Each drive wheel of an indoor robot is sprung by a coil between its swinging arm and a fixed steel deck. Design one seat that serves both ends of the coil; that makes four per robot, 4,000 a year.

Measured from the arm's top face, the deck's underside is 114.5 mm up at rest. Both have an 8 mm reamed hole on the spring's axis; the deck is 4 mm thick and must stay clear on top. The arm's face is 36 mm wide. The coil is 36 mm outside, of 3 mm wire, 150 mm long when free, with a rate of 2.3 N/mm, and should push with 100 N at rest.

The arm swings about a pivot 136 mm ahead of the spring's axis and 23.5 mm below the arm's top face. It rises about 17.5 mm at the spring and tilts 7.5°. There a rubber bump stop inside the coil must end the travel: 20 mm across, 20 mm long, narrowing to 10 mm at its nose, with a 10 mm M6 stud. A hard sill pushes up there with about 520 N, which coil and stop share.

100 N at 2.3 N/mm means 43.5 mm of squeeze, so the coil must sit at 106.5 mm. Two 4 mm flanges in the 114.5 mm gap give exactly that.

The bump stop sets the spigot. At full rise 97 mm is left; less 20 mm of rubber and shared by two seats, each stands about 38.5 mm high: the 4 mm flange and a 34.5 mm spigot. Its root is 29 mm across for 4 mm, to centre the coil's 30 mm bore. Above that it tapers to 22 mm, which leaves 4 mm all round as the coil leans.

While the arm rises, the lower spigot's end also moves toward the pivot, by 62 × sin 7.5° + 136 × (1 − cos 7.5°) = 9.3 mm. With the two holes in line, as they now are, the stop lands badly: its 10 mm nose meets the rim of the 20 mm end and hangs more than 4 mm past it, where it can bend or slip off. The arm's designer is therefore asked to move the arm's hole 5 mm away from the pivot, and to make the arm 5 mm longer at that end to carry the flange. Both must be done before the seats are made; the model below shows only the seat, so it has neither. The nose then lands 9.3 − 5 = 4.3 mm off centre, and its edge, at 9.3 mm, stays on the end face. The lower seat also rises 5 × sin 7.5° = 0.7 mm more, which the rubber takes up. At rest the coil leans 5 mm over its 106.5 mm, or 1.6 mm at the height of the spigot's end, where it has 4 mm of room. The deck's hole stays where it is: moved toward the pivot, it would lean the coil toward the wheel's shaft clamp, which the coil already nears at full droop.

Acetal turns cleanly from bar and is quiet against the wire. Even the full 520 N is only about 1.5 MPa across the tapped spigot. The end is tapped M6, 12 mm deep, for the stud; seats at the arm simply leave it empty. A peg 0.08 mm oversize presses into the 8 mm hole, and at 3.8 mm long it stays below the deck's top face.

The part in CadQuery (millimetres):

```python
"""Spring seat. Its spigot guides the spring; the upper one carries the bump stop."""

import cadquery as cq

SPRING_D = 36
SPRING_WIRE = 3
SPRING_SEAT_T, SPRING_PEG_D, SPIGOT_L = 4, 8, 34.5
BUMP_D = 20
BUMP_STUD = 10


def turned(steps):
    """The half section of a round piece along Z, from corners (diameter, z)."""
    return cq.Workplane("XZ").polyline([(d / 2, z) for d, z in steps]).close()


spigot, top = SPRING_D - 2 * SPRING_WIRE - 1, SPRING_SEAT_T + SPIGOT_L
seat = (
    turned([(0, -3.8), (SPRING_PEG_D - 0.8, -3.8), (SPRING_PEG_D + 0.08, -3.3), (SPRING_PEG_D + 0.08, 0), (SPRING_D - 2, 0), (SPRING_D, 1), (SPRING_D, SPRING_SEAT_T),
            (spigot, SPRING_SEAT_T), (spigot, SPRING_SEAT_T + 4), (BUMP_D + 2, SPRING_SEAT_T + 10), (BUMP_D + 2, top - 1), (BUMP_D, top), (0, top)])
    .revolve(360, (0, 0, 0), (0, 1, 0))
    .faces(">Z").workplane(origin=(0, 0, top))
    .cboreHole(5, 6, BUMP_STUD + 2, BUMP_STUD + 6 + 0)
)

result = seat
```
